- Two posts hang under a robot's lift plate and keep it upright over a 60 mm stroke.
- Datum: the plate's seat, a faced recess 42 mm across, with a 14 mm hole through which the post can be shifted before it is clamped.
- A fixed guide block holds a self-aligning polymer bearing with a 25.08 mm bore. Its middle is 121 mm under the seat with the lift up, and 61 mm with it down.
- The block's top is 107 mm under the seat (up) or 47 mm (down), with a 34 mm hole; its underside is 35 mm lower.
- The post must stop the plate 2.5 mm beyond each end of the stroke. A stop washer, 48 mm across with a 10.5 mm hole, goes on below.
- Loads: 1.5 kN sideways at the bearing, and 10.6 kN down on one lower stop if the linkage is undone with the load off centre.
- Dry running, dust, 0 to 45 °C. 1,200 a year.

A turned post can be guide and stop in one. Its upper 44.5 mm is a collar of 40 mm diameter, which meets the block 2.5 mm below the stroke. It overlaps the 34 mm hole by 3 mm all round, so 10.6 kN presses with 30 MPa.

Below it runs a journal of 24.96 mm, which leaves 0.12 mm of play in the bearing. The post is 144.5 mm long, so that the washer on its end meets the block 2.5 mm above the stroke.

Bending is worst under the collar with the lift up: 1,500 N × 76.5 mm = 115 N m, or 75 MPa. 42CrMo4 is chosen less for that than for a hard surface: the journal is induction hardened and ground for the dry bearing. An M12 thread on top clamps the post where its bearing lets it settle, and an M10 thread below takes the washer.

The part in OpenSCAD (millimetres):

```openscad
// Guide post.

$fn = 96;
eps = 0.01;

PITCH = [[3, 0.5], [4, 0.7], [5, 0.8], [6, 1], [8, 1.25], [10, 1.5], [12, 1.75]];  // ISO metric coarse
CORE = [[3, 2.5], [4, 3.3], [5, 4.2], [6, 5], [8, 6.8], [10, 8.5], [12, 10.2]];  // tap drills
RUN = 0.04;

WEB_WAIST = 140;
SKIM = 1;
STROKE = 60;
FRAME_Z = 246;
FRAME_SEAT = FRAME_Z + SKIM;
POST_D = 25;
POST_COLLAR = 40;
OVERRUN = 2.5;  // hard stops beyond the stroke; the lift's drive can itself run 1 over and 1.3 under it
GUIDE_H = 35;
GUIDE_Z = WEB_WAIST - GUIDE_H;
POST_L = FRAME_SEAT - GUIDE_Z + OVERRUN;
POST_NECK = FRAME_SEAT - WEB_WAIST - STROKE - OVERRUN;

function drill_depth(m, depth) = depth + 3 * lookup(m, PITCH);

// Sunk from z = 0 downwards.
module pocket(d, depth) {
    translate([0, 0, -depth])
        cylinder(d = d, h = depth + eps);
}

module blind_tap(m, depth) {
    pocket(m, depth);
    pocket(lookup(m, CORE), drill_depth(m, depth));
}

POST_TAP = 22;
// Half section (radius, height) for a revolve about z.
POST = [
    [0, -POST_L],
    [(POST_D - RUN) / 2 - 1, -POST_L],
    [(POST_D - RUN) / 2, 1 - POST_L],
    [(POST_D - RUN) / 2, -POST_NECK],
    [POST_COLLAR / 2, -POST_NECK],
    [POST_COLLAR / 2, 0],
    [0, 0]
];

module post() {
    difference() {
        rotate_extrude()
            polygon(POST);
        blind_tap(12, POST_TAP);
        translate([0, 0, -POST_L])
            mirror([0, 0, 1])
                blind_tap(10, POST_TAP);
    }
}

post();
```
